- Job: one of three gears that circle between sun and fixed ring in a 10:1 reducer. That makes 12,000 a year.
- Sun: 14 teeth, module 0.3, 20°, shifted 0.3 modules outward, 10.5 mm from this gear's axis.
- Ring: 126 teeth, shifted to suit; 37.1 mm inside its teeth, 38.4 mm at the roots.
- Each mesh needs 0.06 mm of play, shared equally between the two gears.
- Bearing: a pressed-in bush, 9 mm outside and 8 mm long.
- Room: 8.4 mm between thrust washers; the nearest other planet's axis is 18.0 mm away; carrier legs begin 8.9 mm from this axis.
- Load: up to 86 N tangential at a mesh, 156 N on the bush, at up to 405 rpm on the pin.
- Grease, indoors; sun and ring are slid in endways at assembly.

The tooth count follows from its neighbours: (126 - 14) / 2 = 56. The profile is shifted 0.3 modules inward to match the sun, which keeps the 10.5 mm centre distance and makes the gear 17.22 mm across. That leaves 0.8 mm to the next planet and 0.29 mm to the legs.

Against the small sun the flanks see about 900 MPa, so I use 16MnCr5: turned, hobbed and case-hardened. The bore is ground after hardening, since heat treatment moves it and the bush needs a true 9 mm seat. There is 3.4 mm of steel between bore and tooth roots to hold the press fit.

The width is 8 mm, the bush's own length, and leaves 0.4 mm of end play. Chamfers of 0.4 mm on both ends of the teeth help sun and ring slide in, and leave 7.2 mm of full face. Each tooth is thinned by 0.03 mm, its half of the play.

The part in build123d (millimetres):

```python
"""Planet."""

import math
from build123d import *

LEAD_IN = 0.3  # chamfer at both ends of the bore
MODULE, PRESSURE_ANGLE = 0.3, 20
PLANET_TEETH = 56
SHIFT = 0.3  # out on the sun, in on planets and ring
THINNING = 0.03  # of each tooth: with the bushes, 15 arcminutes of play either way at the output
PLANET_W, PLANET_END_CHAMFER = 8, 0.4
PLANET_TIP_D = MODULE * (PLANET_TEETH + 2 - 2 * SHIFT)
BUSH_D = 9


def polar(radius, angle):
    return radius * math.cos(math.radians(angle)), radius * math.sin(math.radians(angle))


def half_section(points):
    """A sketch to revolve, from (diameter, z) corners."""
    with BuildSketch(Plane.XZ) as section:
        Polygon(*[(d / 2, z) for d, z in points], align=None)
    return section.sketch


def involute_flank(teeth, shift, root_r, tip_r, thinning, foot=0.2 * MODULE):
    """(radius, degrees from the tooth's middle) along one flank, from root to tip; the root flares by foot."""
    pressure = math.radians(PRESSURE_ANGLE)
    pitch_r = MODULE * teeth / 2
    base_r = pitch_r * math.cos(pressure)
    half = (MODULE * (math.pi / 2 + 2 * shift * math.tan(pressure)) - thinning) / (2 * pitch_r) + math.tan(pressure) - pressure
    radii = [root_r + (tip_r - root_r) * k / 4 for k in range(5)]
    rolls = [math.acos(min(base_r / r, 1)) for r in radii]
    flank = [(r, math.degrees(half - math.tan(a) + a)) for r, a in zip(radii, rolls)]
    return [(root_r, flank[0][1] + math.degrees(foot / root_r)), *flank[1:]]


def gear_outline(teeth, flank, first=0):
    """Teeth all round, the first one at that angle."""
    (root_r, root), (tip_r, tip), pitch = flank[0], flank[-1], 360 / teeth
    edges = []
    for middle in (first + pitch * k for k in range(teeth)):
        edges += [
            Edge.make_spline([polar(r, middle - a) for r, a in flank]),
            Edge.make_three_point_arc(polar(tip_r, middle - tip), polar(tip_r, middle), polar(tip_r, middle + tip)),
            Edge.make_spline([polar(r, middle + a) for r, a in reversed(flank)]),
            Edge.make_three_point_arc(polar(root_r, middle + root), polar(root_r, middle + pitch / 2), polar(root_r, middle + pitch - root)),
        ]
    return Face(Wire(edges))


PLANET_FLANK = involute_flank(PLANET_TEETH, -SHIFT, PLANET_TIP_D / 2 - 2.25 * MODULE, PLANET_TIP_D / 2, THINNING)


def tooth_chamfer(tip_d, size, z, way):
    """What a chamfer takes off the end of the teeth at z; they run up (1) or down (-1) from there."""
    return half_section([(tip_d - 2 * size, z), (tip_d + 2, z), (tip_d + 2, z + way * (size + 1))])


with BuildPart() as planet:
    extrude(gear_outline(PLANET_TEETH, PLANET_FLANK), PLANET_W)
    for z, way in ((0, 1), (PLANET_W, -1)):
        revolve(tooth_chamfer(PLANET_TIP_D, PLANET_END_CHAMFER, z, way), Axis.Z, mode=Mode.SUBTRACT)
    revolve(half_section([
        (0, 0), (BUSH_D + 2 * LEAD_IN, 0), (BUSH_D, LEAD_IN), (BUSH_D, PLANET_W - LEAD_IN), (BUSH_D + 2 * LEAD_IN, PLANET_W), (0, PLANET_W)]), Axis.Z, mode=Mode.SUBTRACT)

result = planet.part
```
